- Closes an empty drive bay, latches into it, and carries a sprung metal shield. One hand, no tools.
- Datum, mm: x from the middle, y rearward from the front plane, z up from the underside.
- Frame: height 26.1. Bay: walls at x ±53.65, with 1.5 deep ledges above z 20 from y 22.5. Right wall's latch holes: z 6.6 and 19.5, 2 high, y 12 to 17.
- Shield, pushed in from behind: 0.15 plate, front at y 20.5, z 2.55 to 23.55. Holes 1.4 at x ±10.9, z 13.05, the left one 1.8 long in x; edge notches 1.7 wide at x ±43.4.
- Its springs, eight above and eight below, 5 wide at 10.9 pitch, emerge at y 11.0 to 17.1. Side springs, 5.5 high at z 13.05, emerge ahead of y 31.5 (right) and 40 (left).
- 50 N push, pull, or squeeze on the release; release under 15 N.
- V-0, 45 °C; 500,000 a year.

One hand and no tools, at half a million a year, points to a latch moulded into the frame. I use PC-ABS V-0 in a mould that opens front to back, with four slides for the side openings.

The right finger pocket is the latch. It hangs on two beams with 2.1 mm necks that bend over 11 mm, so a 7 degree swing strains them about 1.2%. A web behind the centre grip stops the tab, which protects the beams from a 50 N squeeze. Two barbs reach 1.4 mm beyond the guides into the bay's holes, and ears on the top flange stop against the ledges.

Windows 6.2 mm wide give each 5 mm spring 0.6 mm a side. The flange there is 1.2 mm thick, with a ramp under its rear edge to lead the springs in. Two stays and four corner posts carry 1.2 mm pins, which are heat-formed over the shield's plate. Ribs of 0.9 mm tie the stays to both flanges.

CAD program (CadQuery, mm):

```python
"""Body."""

import cadquery as cq
from math import pi, radians, tan

HEIGHT, DEPTH = 26.1, 68
MID = HEIGHT / 2
MIDDLE = (0, 0, MID)
WALL, EDGE_R, CORNER_R = 1.5, 0.4, 0.6
DRAFT, FRONT_DRAFT = tan(radians(0.6)), 0.2  # slope of the inside; taper of the short walls at the front
STAY_DRAFT, SLIDE_DRAFT = 0.5, 2  # degrees
FRONT_X, LOWER_X, UPPER_X = 52, 52.4, 51.7  # half widths: front edge, arm below its rail, arm above it
GUIDE_X = 53.4  # half width over lobes, ears, rails and ribs, for the server maker's own bay, which follows no public standard
FLANGE, FLANGE_DEPTH = 2.5, 21
LEDGE = 1.2  # thickness behind the finger windows, and at the tails, which don't thin to an edge
LEDGE_X, LEDGE_TAIL_X = 41.5, 42.5  # inner edge
BAR_X, BAR_RAMP = 41.4, (1.2, 0.5)  # the flange is thinned over the fingers, with a ramp under its rear edge
LOBE_Y, LOBE_HALF = 10.6, 5.2  # the mould parts at the lobes' crests
EAR_Y = (17.7, 20.5, 22.2, 22.6)  # the ears' rear faces stop the blank in its bay
RIB_Y, RIB_H = 20.3, 1.9
MARK_AT, MARK_SIZE, MARK_DEPTH = (-47.4, 11.3), (8.8, 3.7), 0.4  # recess that marks the top
FINGERS, PITCH = 8, 10.9
FINGER_X = [(i - (FINGERS - 1) / 2) * PITCH for i in range(FINGERS)]
WINDOW_W, WINDOW_Y = 6.2, (10, 18.7)
GRIP_X, GRIP_Y = 27.4, 0.9
GRIP_BACK = 2.1  # cored out from behind
PAD_Y, PAD_H, PAD_BEVEL = -0.4, 19.2, 0.5
END_X, END_Y = 51.4, 2
POCKET_X, POCKET_R = 49.3, 2
POCKET_BACK = WINDOW_Y[0]
POCKET_Y = POCKET_BACK - WALL
WEB, WEB_Y, STOP_X = 1.4, 8.8, 25.6  # a web behind the grip, whose face stops the tab
STAY_X, STAY_SIZE = (PITCH, -PITCH), (1.3, 6)
STAY_RIB = 0.9  # ties each stay to both flanges, which back the fingers
POST_X, POST_Z = 43.4, 2.9  # the pin's height over the flange's face; the latch swings clear between the right pair
PIN_D, PIN_TIP_D, PIN_CONE = 1.2, 0.4, 0.7
STAY_HEAD, POST_HEAD = (2.4, 2.4, 0.6), (3.2, 1.4, 0.6)  # width, height, thickness; the posts' are oblong, to leave the tool room
ARM_Y, INNER_X, INNER_LOW_X = 31, 50.5, 51.1  # inner faces at the tail, above and below the rail
RAIL_Z = (11.7, 19.2)
BUMP_Y, BUMP_HALF, BUMP = 42.8, 3.2, 0.5  # a solid bump on the rail narrows the play in the bay's guide
SLOT_Y, SLOT_Z = (36, 48.5), (RAIL_Z[1] + BUMP, 22.7)
RIGHT_PORT, LEFT_PORT = (41.6, 17.2), (47, 16.3)  # rear end and top of the port in each arm
PORT_Y, PORT_H = 13, 6.5  # its run forward, round the shield's leaf
SEAT_X, SEAT_Y, SEAT_RAMP = 50.6, 16, (49.6, 18.5)  # a seat in each port props the leaf's heel, which a ramp leads up
GROOVE_X, GROOVE_Y, GROOVE_Z, GROOVE_SLOPE = 52.2, 40, (13.1, 17.7), 0.8
BEAD_X, BEAD_W, BEAD_H = 46.8, 1.2, 0.6
LEAD_IN, LEAD_SIDE, LEAD_UNDER = 1.5, 0.3, 0.5
LEAD_LEAF = 0.3  # inside each tail, for the leaf
LATCH_X, LATCH_H, SLIT_END, SLIT_R = 51.8, 16.8, 30, 1
BEAM_X = 49  # inner face of the beams
NECK_X, NECK_Y, NECK_R = 51.3, (21, 24), 3
SCOOP_X, SCOOP_Y, SCOOP_FOOT = 40, 9.2, 2
TAB_X, TAB_Y, TAB_H, TAB_BAR = (28.3, 32), (2.5, 5.3), 18.6, 1.6
VENT_X, VENT_H = 35.5, 10.4
SCOOP_MIDDLE = [(TAB_X[1], TAB_Y[1] + 1), (VENT_X, SCOOP_Y - 0.2), (SCOOP_X, SCOOP_Y + WALL / 2)]  # a line inside the scoop's wall
GUSSET, GUSSET_END, GUSSET_CORNER = 2, 19, (32.5, 12)  # two gussets brace the tab against the beams
SINK_X, LIP_W, LIP_H = 33, 1, 0.8  # a sink round the tab, and a lip that narrows the slit at the cup's back; both at each flange
SINK_Y = TAB_Y[0] + EDGE_R  # the core ends behind the tab's rounded edges
SINK_DRAFT = 0.5  # taper of the sink's side, along which core and cavity shut on each other
BARB_Y, BARB_LEN, BARB_OUT, BARB_LAND, BARB_H, BARB_SPAN = 12, 5.6, 3, 0.6, 1.4, 12.9
BARB_RAKE = 0.7  # the catch face leans back a little less than the arc that it swings on
SHEET = 0.15
PLATE_Y = 20.5


def block(x, y, z):
    """A box between the given limits."""
    return cq.Workplane(origin=(sum(x) / 2, sum(y) / 2, sum(z) / 2)).box(abs(x[1] - x[0]), y[1] - y[0], z[1] - z[0])


def drafted(plane, origin, width, height, length, draft):
    """A rectangular bar that narrows along its length, by the draft in degrees on each side."""
    less = 2 * length * tan(radians(draft))
    return (
        cq.Workplane(plane, origin=origin)
        .rect(width, height)
        .workplane(offset=length)
        .rect(width - less, height - less)
        .loft()
    )


def about_middle(height):
    return MID - height / 2, MID + height / 2


def opening(x, y, z):
    """The tool for an opening through the right wall, which narrows inward from its face at x."""
    return drafted("ZY", (x, sum(y) / 2, sum(z) / 2), z[1] - z[0], y[1] - y[0], x - LEDGE_X, SLIDE_DRAFT)


def flange(arm_edge):
    """A U-shaped flange with its outer face on z = 0; arm_edge runs from the lobe to the tail."""
    start, end = (LOWER_X, LOBE_Y - LOBE_HALF), (LOWER_X, LOBE_Y + LOBE_HALF)
    plate = (
        cq.Workplane()
        .moveTo(0, 0)
        .lineTo(FRONT_X, 0)
        .lineTo(*start)
        .threePointArc((GUIDE_X, LOBE_Y), end)
        .polyline([*arm_edge, (LEDGE_TAIL_X, DEPTH), (LEDGE_X, FLANGE_DEPTH), (0, FLANGE_DEPTH)], includeCurrent=True)
        .close()
        .extrude(FLANGE)
        .edges(cq.selectors.NearestToPointSelector((LEDGE_X, FLANGE_DEPTH, FLANGE / 2)))
        .fillet(CORNER_R)
        .mirror("YZ", union=True)
    )
    taper = (
        cq.Workplane("YZ", origin=(-GUIDE_X, 0, 0))
        .polyline([(0, FLANGE - FRONT_DRAFT), (LOBE_Y, FLANGE), (0, FLANGE)])
        .close()
        .extrude(2 * GUIDE_X)
    )

    def rounded(edge):
        c = edge.Center()
        side = c.z < 0.01 and abs(c.x) > LEDGE_TAIL_X and c.y < DEPTH - 0.01
        return side or c.y < 0.01

    return plate.cut(taper).edges().filter(rounded).fillet(EDGE_R)


def front_wall():
    """The left pocket and the grip with its bevelled pad, before they are cored out."""
    return (
        cq.Workplane(origin=(0, 0, LEDGE))
        .polyline([
            (-POCKET_X - FRONT_DRAFT / 2, (END_Y + POCKET_Y) / 2), (-POCKET_X, POCKET_Y), (-GRIP_X - FRONT_DRAFT, POCKET_Y),
            (-GRIP_X, GRIP_Y), (GRIP_X, GRIP_Y), (GRIP_X, PORT_Y), (-POCKET_X - WALL, PORT_Y),
        ])
        .close()
        .extrude(HEIGHT - 2 * LEDGE)
        .edges("|Z")
        .filter(lambda e: abs(e.Center().y - POCKET_Y) < 0.01)
        .fillet(POCKET_R)
        .union(block((-GRIP_X, GRIP_X), (PAD_Y, GRIP_Y), about_middle(PAD_H)))
        .faces("<Y")
        .edges()
        .chamfer(PAD_BEVEL)
    )


def end_wall(outside):
    """An end wall at full height with the leaf's port and seat, drawn on the right; outside runs from the parting to the arm."""
    wall = (
        cq.Workplane(origin=(0, 0, LEDGE))
        .polyline([
            (POCKET_X + FRONT_DRAFT, END_Y), (END_X - FRONT_DRAFT, END_Y), *outside,
            (BEAM_X, ARM_Y), (BEAM_X, POCKET_BACK), (POCKET_X, POCKET_Y),
        ])
        .close()
        .extrude(HEIGHT - 2 * LEDGE)
        .edges("|Z and <Y")
        .fillet(EDGE_R)
    )
    neck = wall.edges("|Z").filter(lambda e: NECK_Y[0] - 0.01 < e.Center().y < NECK_Y[1] + 0.01)
    if neck.size():
        wall = neck.fillet(NECK_R)
    seat = (
        cq.Workplane(origin=(0, 0, MID - PORT_H / 2))
        .polyline([(BEAM_X, PORT_Y), (SEAT_X, PORT_Y), (SEAT_X, SEAT_Y), SEAT_RAMP, (BEAM_X, SEAT_RAMP[1])])
        .close()
        .extrude(PORT_H)
    )
    return wall.cut(opening(GUIDE_X, (PORT_Y, DEPTH), about_middle(PORT_H))).union(seat)


def latch_wall():
    """The right end wall and its beams, freed from both flanges by slits, with the two barbs."""
    low = about_middle(LATCH_H)[0]
    wall = end_wall([(LATCH_X, LOBE_Y), (LATCH_X, NECK_Y[0]), (NECK_X, NECK_Y[1]), (NECK_X, SLIT_END), (UPPER_X, ARM_Y)])
    slit = (
        cq.Workplane("YZ")
        .polyline([(0, 0), (LOBE_Y, 0), (LOBE_Y, FLANGE), (SLIT_END, FLANGE), (SLIT_END, low), (LOBE_Y, low), (0, low + FRONT_DRAFT)])
        .close()
        .extrude(GUIDE_X)
        .edges("|X and >Y")
        .fillet(SLIT_R)
    )
    wall = wall.cut(slit).cut(slit.mirror("XY", MIDDLE))
    for z in about_middle(BARB_SPAN):
        barb = (
            cq.Workplane(origin=(LATCH_X, BARB_Y, z - BARB_H / 2))
            .polyline([(0, 0), (BARB_OUT, BARB_RAKE), (BARB_OUT, BARB_RAKE + BARB_LAND), (0, BARB_LEN)])
            .close()
            .extrude(BARB_H)
        )
        wall = wall.union(barb)
    return wall


def latch_cup():
    """The release tab, and the scooped back of the right pocket that ties it to the end wall."""
    back = cq.Edge.makeTangentArc(
        cq.Vector(SCOOP_X, SCOOP_Y + WALL, 0), cq.Vector(-1, 0, 0), cq.Vector(TAB_X[1] - SCOOP_FOOT, TAB_Y[1], 0)
    )
    return (
        cq.Workplane(origin=(0, 0, MID - LATCH_H / 2))
        .moveTo(POCKET_X, SCOOP_Y)
        .lineTo(SCOOP_X, SCOOP_Y)
        .tangentArcPoint((TAB_X[1], TAB_Y[1]), relative=False)
        .lineTo(TAB_X[1] - SCOOP_FOOT, TAB_Y[1])
        .threePointArc(back.positionAt(0.5), (SCOOP_X, SCOOP_Y + WALL))
        .lineTo(POCKET_X, SCOOP_Y + WALL)
        .close()
        .extrude(LATCH_H)
        .union(block(TAB_X, TAB_Y, about_middle(TAB_H)))
        .edges("|Z and <Y")
        .fillet(EDGE_R)
        .cut(block((TAB_X[0], VENT_X), (TAB_Y[0] + TAB_BAR, SCOOP_Y + WALL), about_middle(VENT_H)))
    )


def gusset():
    """The upper web behind the cup, from the tab to the beam; it tapers to the rear."""
    run = GUSSET_END - TAB_Y[1]
    profile = (
        cq.Workplane("YZ", origin=(0, TAB_Y[1], MID + (VENT_H + GUSSET) / 2))
        .polyline([(0, -GUSSET / 2), (run, DRAFT * run - GUSSET / 2), (run, GUSSET / 2 - DRAFT * run), (0, GUSSET / 2)])
        .close()
        .extrude(GUIDE_X)
    )
    return (
        cq.Workplane(origin=MIDDLE)
        .polyline([
            (TAB_X[0], TAB_Y[1]), (TAB_X[1] - 1, TAB_Y[1]), *SCOOP_MIDDLE, (POCKET_X, SCOOP_Y + WALL / 2),
            (POCKET_X, GUSSET_END), GUSSET_CORNER,
        ])
        .close()
        .extrude(MID)
        .intersect(profile)
    )


def arm(port_end, port_top):
    """An arm's wall with its rail, drawn on the right, before it is cored out."""
    bump = (
        cq.Workplane("YZ", origin=(UPPER_X, BUMP_Y, RAIL_Z[1]))
        .polyline([(-BUMP_HALF, 0), (BUMP_HALF, 0), (BUMP, BUMP), (-BUMP, BUMP)])
        .close()
        .extrude(GUIDE_X - UPPER_X)
    )
    return (
        cq.Workplane("XZ", origin=(0, DEPTH, 0))
        .polyline([
            (BEAM_X, LEDGE), (LOWER_X, LEDGE), (LOWER_X, RAIL_Z[0]), (GUIDE_X, RAIL_Z[0]), (GUIDE_X, RAIL_Z[1]),
            (UPPER_X, RAIL_Z[1]), (UPPER_X, HEIGHT - LEDGE), (BEAM_X, HEIGHT - LEDGE),
        ])
        .close()
        .extrude(DEPTH - ARM_Y)
        .cut(opening(UPPER_X, SLOT_Y, SLOT_Z))
        .cut(opening(GUIDE_X, (PORT_Y, port_end), (MID - PORT_H / 2, port_top)))
        .union(bump)
    )


def hollow():
    """The room inside the frame, which opens to the rear with draft on every side."""
    inner = INNER_X - DRAFT * (DEPTH - ARM_Y)
    side = [(BEAM_X, POCKET_BACK), (BEAM_X + DRAFT * ARM_Y, ARM_Y + 1), (inner, ARM_Y + 3), (INNER_X, DEPTH)]
    run, rise = BAR_RAMP
    ledges = [(0, LEDGE + DRAFT * DEPTH), (DEPTH, LEDGE)]
    bar = [(0, LEDGE + DRAFT * FLANGE_DEPTH), (FLANGE_DEPTH - run, LEDGE), (FLANGE_DEPTH + run, LEDGE - 2 * rise)]
    height = cq.Workplane()
    for floor, half_width in ((ledges, GUIDE_X), (bar, BAR_X)):
        height = height.union(
            cq.Workplane("YZ", origin=(-half_width, 0, 0))
            .polyline([*floor, *[(y, HEIGHT - z) for y, z in reversed(floor)]])
            .close()
            .extrude(2 * half_width)
        )

    room = (
        cq.Workplane()
        .polyline([
            (WALL - GRIP_X - FRONT_DRAFT, POCKET_BACK), (WALL - GRIP_X, GRIP_BACK), (GRIP_X, GRIP_BACK), (TAB_X[0], SINK_Y),
            (SINK_X, SINK_Y), (SINK_X + SINK_DRAFT, POCKET_BACK), *side, *[(-x, y) for x, y in reversed(side)],
        ])
        .close()
        .extrude(HEIGHT)
        .intersect(height)
    )

    sections = []
    for y, flare in ((GROOVE_Y, 0), (DEPTH - LEAD_IN, 0), (DEPTH, LEAD_LEAF)):  # a groove behind each rail keeps the wall even
        less = DRAFT * (DEPTH - y)
        low, high, wall = GROOVE_Z[0] + less, GROOVE_Z[1] - less, INNER_LOW_X - less + flare
        points = [(inner - less, LEDGE + less), (wall, LEDGE + less), (wall, low - GROOVE_SLOPE),
                  (GROOVE_X - less, low), (GROOVE_X - less, high), (inner - less, high + GROOVE_SLOPE)]
        sections.append(cq.Wire.makePolygon([cq.Vector(x, y, z) for x, z in points], close=True))
    groove = cq.Workplane(obj=cq.Solid.makeLoft(sections, True))
    room = room.union(groove).union(groove.mirror("YZ"))

    more = DRAFT * (DEPTH - POCKET_Y)
    bead = (  # a bead stiffens each upper ledge
        cq.Workplane("XZ", origin=(BEAD_X, DEPTH, HEIGHT - LEDGE))
        .rect(BEAD_W, 2 * BEAD_H)
        .workplane(offset=DEPTH - POCKET_Y)
        .rect(BEAD_W + 2 * more, 2 * (BEAD_H + more))
        .loft()
    )
    return room.cut(bead).cut(bead.mirror("YZ"))


def pin(staked, width, height, thickness):
    """A pin for the shield along z, from the plate's seat: pointed as moulded, or formed into a head of the same volume."""
    r, tip = PIN_D / 2, PIN_TIP_D / 2
    head = cq.Workplane(origin=(0, 0, SHEET))
    head = head.circle(width / 2) if width == height else head.slot2D(width, height)
    head = head.extrude(thickness)
    if staked:
        return cq.Workplane().circle(r).extrude(SHEET).union(head)
    shank = SHEET + head.val().Volume() / (pi * r**2) - PIN_CONE * (r**2 + r * tip + tip**2) / (3 * r**2)
    return cq.Workplane().circle(r).extrude(shank).union(cq.Solid.makeCone(r, tip, PIN_CONE, cq.Vector(0, 0, shank)))


staked = True

lean = (WEB_Y - GRIP_BACK) * tan(radians(1))
posts = (
    cq.Workplane()
    .polyline([(STOP_X - WEB, GRIP_BACK), (STOP_X, GRIP_BACK), (STOP_X - lean, WEB_Y), (STOP_X - WEB + lean, WEB_Y)])
    .close()
    .extrude(HEIGHT)
)
for x in STAY_X:
    for size in (STAY_SIZE, (STAY_RIB, HEIGHT)):
        posts = posts.union(drafted("XZ", (x, PLATE_Y, MID), *size, PLATE_Y, -STAY_DRAFT))
for x in (POST_X, -POST_X):
    for z in (0, HEIGHT):
        posts = posts.union(drafted("XZ", (x, PLATE_Y, z), POST_HEAD[0], 2 * POST_Z + POST_HEAD[1], PLATE_Y, -STAY_DRAFT))
room = hollow()
posts = posts.intersect(room)
stay_pin = pin(staked, *STAY_HEAD).rotate((0, 0, 0), (1, 0, 0), -90)
for x in STAY_X:
    posts = posts.union(stay_pin.translate((x, PLATE_Y, MID)))
post_pin = pin(staked, *POST_HEAD).rotate((0, 0, 0), (1, 0, 0), -90)
for x in (POST_X, -POST_X):
    for z in (POST_Z, HEIGHT - POST_Z):
        posts = posts.union(post_pin.translate((x, PLATE_Y, z)))

body = flange([(LOWER_X, RIB_Y), (GUIDE_X, RIB_Y + EDGE_R), (GUIDE_X, DEPTH)])
body = body.union(flange([*zip((LOWER_X, GUIDE_X, GUIDE_X, UPPER_X), EAR_Y), (UPPER_X, DEPTH)]).mirror("XY", MIDDLE))
for side in (1, -1):  # along the arms, the lower flange's edge drops to a rib
    body = body.cut(block((side * LOWER_X, side * GUIDE_X), (RIB_Y, DEPTH), (RIB_H, FLANGE)))
for wall in (front_wall(), latch_wall(), arm(*RIGHT_PORT)):
    body = body.union(wall)
for wall in (end_wall([(END_X, LOBE_Y), (END_X, ARM_Y)]), arm(*LEFT_PORT)):
    body = body.union(wall.mirror("YZ"))
for z in ((LEDGE, FLANGE + LIP_H), (HEIGHT - FLANGE - LIP_H, HEIGHT - LEDGE)):
    body = body.union(block((SINK_X, BEAM_X), (POCKET_BACK - LIP_W, POCKET_BACK), z))
body = body.cut(room)
for inside in (latch_cup(), gusset(), gusset().mirror("XY", MIDDLE), posts):
    body = body.union(inside)

windows = (
    cq.Workplane()
    .pushPoints([(x, sum(WINDOW_Y) / 2) for x in FINGER_X])
    .rect(WINDOW_W, WINDOW_Y[1] - WINDOW_Y[0])
    .extrude(FLANGE, taper=SLIDE_DRAFT)
)
body = body.cut(windows).cut(windows.mirror("XY", MIDDLE))
body = body.cut(cq.Workplane(origin=(*MARK_AT, HEIGHT)).box(*MARK_SIZE, 2 * MARK_DEPTH))

# lead-ins at the tails: underneath, then at the sides
body = body.cut(
    cq.Workplane("YZ", origin=(-GUIDE_X, 0, 0))
    .polyline([(DEPTH - LEAD_IN, 0), (DEPTH, 0), (DEPTH, LEAD_UNDER)])
    .close()
    .extrude(2 * GUIDE_X)
)
for x, z in ((GUIDE_X, 0), (UPPER_X, RAIL_Z[1])):
    lead = (
        cq.Workplane(origin=(0, 0, z))
        .polyline([(x, DEPTH - LEAD_IN), (x, DEPTH), (x - LEAD_SIDE, DEPTH)])
        .close()
        .extrude(HEIGHT)
    )
    body = body.cut(lead).cut(lead.mirror("YZ"))

result = body
```
